The open end of a clear acrylic hood needs a crosspiece that ties roof and sides together and holds the door's upper pivot.

Datum: x = 0 at the shut door's middle plane, positive outward; y = 0 at the hood's middle; z = 0 at the roof's underside.

- Roof: ends at x = -3, with M4 screws at x = -15, y = 0 and ±120.
- Side panes: inner faces at y = ±192, one M4 screw each at x = -14, z = -13.
- Pivot: 16 mm wide, mounting face at z = -2, two M3 screws from above at x = 0, y = -170 and -148.
- Door buffer: M4 stud along x, seat at x = -28, y = 166, z = -13.

The door pulls the pivot sideways with 4 N. A hand on the shut door can put 50 N into the buffer. Candy steam and daily wiping; 300 needed yearly.

Four neighbours meet here in three directions, so one folded sheet can give each a face. I use 2 mm DC01, laser cut, bent and powder coated against steam and wiping. The sheet's thickness puts its underside at the pivot's mounting face.

The top is 38 mm wide, bend included, and reaches 8 mm outside the door's plane, which gives the pivot a full seat. A 20 mm flange along the inner edge stiffens the span and carries the buffer. With 50 N acting 12 mm below the top's middle, and 40 mm of flange sharing it, the bend sees 600 / (40 x 2² / 6) = 22.5 MPa.

Two end flanges, also 20 mm deep, lie against the side panes. They stop at x = -3, level with the roof's end.

The screws for roof and sides come from outside. Those five holes are 5.4 mm, for self-clinching M4 nuts, so nobody has to hold a nut inside the hood. Pivot and buffer have plain clearance holes.

The model, in OpenSCAD:

```openscad
// Hood rail, drawn where it stands in the machine, with z = 0 on the counter.
// The brief's datum lies at x = HOOD_DOOR_X, y = 0, z = CEILING; the axes point the same way.

$fn = 96;
eps = 0.01;

CLEAR_3 = 3.4;
CLEAR_4 = 4.5;
CLINCH_4 = 5.4;  // holes for self-clinching nuts
LENGTH = 535;
DECK = 565;
PANE = 3;
HOOD_HALF = 192;
HOOD_RISE = 135;
HOOD_R1 = 600;
HOOD_TURN = 25;
HOOD_FLAT = 46;
HOOD_R2 = 285;
ROOF_END = 524;
CLIP_T = 2;
RAIL_X = 497;
RAIL_DROP = 20;
HOOD_DOOR_X = 527;
PIVOT_Y = -175;
PIVOT_SCREWS = [5, 27];  // along y from the pivot
CATCH_Y = 166;

HOOD_C2_Z = DECK + HOOD_RISE + (HOOD_R1 - HOOD_R2) * sin(HOOD_TURN) + HOOD_FLAT * cos(HOOD_TURN);
CEILING = HOOD_C2_Z + HOOD_R2 - PANE;

// Heights below are measured from CEILING.
RAIL_TOP_SCREWS = [for (y = [-120, 0, 120]) [512, y, 0]];
BUFFER_AT = [RAIL_X + CLIP_T, CATCH_Y, -13];
RAIL_END_SCREWS = [for (side = [-1, 1]) [513, side * HOOD_HALF, -13]];

half = HOOD_HALF - 2 * CLIP_T;
x0 = RAIL_X + 2 * CLIP_T;

// Holes through the wall that lies within reach of each point.
module holes(d, points, turn = [0, 0, 0], reach = 3.5) {
    for (p = points)
        translate(p) rotate(turn) cylinder(d = d, h = 2 * reach, center = true);
}

function arc(r, drop, angles) = [for (a = angles) [r * sin(a), r * cos(a) - drop]];

// Bent sheet that runs along +x, leaves the plate along +y and folds down.
// height is over the outside of the flange.
module flange(length, t, height) {
    radius = t;
    step = 90 / 24;
    rotate([90, 0, 90])
        linear_extrude(length)
            polygon(concat(
                [[-eps, 0]],
                arc(radius + t, radius + t, [0 : step : 90]),
                [[radius + t, -height], [radius, -height]],
                arc(radius, radius + t, [90 : -step : 0]),
                [[-eps, -t]]
            ));
}

module rail() {
    difference() {
        union() {
            translate([x0, -half, -CLIP_T])
                cube([LENGTH - x0, 2 * half, CLIP_T]);
            translate([x0, 2 - half, 0])
                rotate([0, 0, 90])
                    flange(2 * (half - 2), CLIP_T, RAIL_DROP);
            for (side = [0, 1])
                mirror([0, side, 0])
                    translate([x0, half, 0])
                        flange(ROOF_END - x0, CLIP_T, RAIL_DROP);
        }
        holes(CLINCH_4, RAIL_TOP_SCREWS);
        holes(CLINCH_4, RAIL_END_SCREWS, [90, 0, 0]);
        holes(CLEAR_3, [for (y = PIVOT_SCREWS) [HOOD_DOOR_X, PIVOT_Y + y, -CLIP_T]]);
        holes(CLEAR_4, [BUFFER_AT], [0, 90, 0]);
    }
}

translate([0, 0, CEILING]) rail();
```
